Two leaf chains lift the carriage of a 1,000 kg stacker, and each needs an attachment point on the carriage's upright steel plate. Design that point; 2,000 a year.

The chain ends in an anchor with an M12 stud, which hangs vertically through the part and is held by a nut of 18 mm across flats underneath. The stud's axis is 21 mm in front of the plate's face. Each chain pulls up with 5.4 kN at rated load. If the other one goes slack, this one takes up to 10.9 kN. The load comes and goes with every pallet. The plate is structural steel and at least 100 mm high and wide around the place. Forward of the stud's axis there are 25 mm of room.

The stud is only 21 mm from the plate, so a short, thick tongue welded to it does the job. I cut it from 20 mm S355 plate.

It is widest where it bends most. At the root it is 52 mm wide, and the rated pull gives 5,400 × 21 / (52 × 20² / 6) = 33 MPa. With one chain carrying everything it is about 66 MPa, which is still low for a part loaded at every lift. The wide root also gives the weld its length.

Toward the free end it narrows to 34 mm, with R10 corners. It ends 18 mm beyond the stud's axis, inside the room given, and leaves 11 mm of steel in front of the hole. The hole is 13.5 mm, so the stud can settle in line with the chain. It is drilled after laser cutting.

CAD program (CadQuery, mm):

```python
"""Chain lug."""

import cadquery as cq

CLEAR = {3: 3.4, 4: 4.5, 5: 5.5, 6: 6.6, 8: 9, 10: 11, 12: 13.5}
PLATE_T = 20
COL_D = 106
MAST_X = COL_D / 2
CHAIN_R = 42
HEEL_X = -35
BACK_T = 25
BACK_X = HEEL_X + BACK_T

back = BACK_X - MAST_X + CHAIN_R

lug = (  # about the anchor's axis
    cq.Workplane("XY")
    .polyline([(back, -26), (18, -17), (18, 17), (back, 26)])
    .close()
    .extrude(PLATE_T)
    .edges("|Z")
    .edges(">X")
    .fillet(10)
    .faces(">Z")
    .workplane(origin=(0, 0, PLATE_T))
    .hole(CLEAR[12])
)

result = lug
```
